This is the rubber half of a progressive cavity pump that doses adhesives, sealants, greases and pastes. It must carry 1.1 ml a turn and seal against 20 bar.

Measured from the lower end, its steel shell is 110 mm long with a plain 17 mm bore. The steel rotor is a right-hand, single-start helix: 8 mm round in section, 1.35 mm off its own axis, with a pitch of 13.75 mm. The rotor's axis in turn orbits 1.35 mm round the shell's axis, against the spin, at up to 80 rpm. At assembly the shell is wound onto the rotor from below. The lining must not creep or turn in its shell. We fit 300 a year, plus spares.

A single-start rotor needs a two-start bore of twice its pitch, so the slot turns once, right-handed, in 27.5 mm. The shell's 110 mm then holds four stages of 5 bar each.

The slot's centres are 4 × 1.35 = 5.4 mm apart. It is 7.8 mm wide, so it grips the 8 mm rotor by 0.2 mm. The free area is 89.9 − 50.3 = 39.6 mm², and × 27.5 that makes 1.09 ml a turn.

FKM stands up to oils and greases; each adhesive must be checked against it. It does not hold on bare steel, so the shell's bore is first blasted and coated with a bonding agent for FKM. The rubber is then transfer moulded straight into the shell round a twisted core and bonds there, so it cannot creep or turn. The rubber is 1.9 mm thick at the slot's ends and 4.6 mm at its sides.

Each end opens in a shallow cone, 14 mm wide and 3 mm deep at the axis. It covers the slot's 13.2 mm length and leads the rotor in.

The part in CadQuery (millimetres):

```python
"""Stator lining."""

import cadquery as cq

rotor_d = 8
eccentricity = 1.35
stator_pitch = 27.5
stages = 4  # 5 bar each
stator_length = stages * stator_pitch
stator_grip = 0.2  # on the diameter
shell_bore = 17
stator_mouth_d, stator_mouth = 14, 3  # lead-in cone at each end


def stator_bore(z_from, z_to):
    """The two-start bore: a slot that turns once, right-handed, in each stator pitch."""
    width = rotor_d - stator_grip
    return (
        cq.Workplane("XY", origin=(0, 0, z_from))
        .slot2D(4 * eccentricity + width, width, 360 * z_from / stator_pitch)
        .twistExtrude(z_to - z_from, 360 * (z_to - z_from) / stator_pitch)
    )


lining_outline = [
    (0, stator_mouth),
    (stator_mouth_d / 2, 0),
    (shell_bore / 2, 0),
    (shell_bore / 2, stator_length),
    (stator_mouth_d / 2, stator_length),
    (0, stator_length - stator_mouth),
]

result = (
    cq.Workplane("XZ")
    .polyline(lining_outline)
    .close()
    .revolve(360, (0, 0, 0), (0, 1, 0))
    .cut(stator_bore(-1, stator_length + 1))
)
```
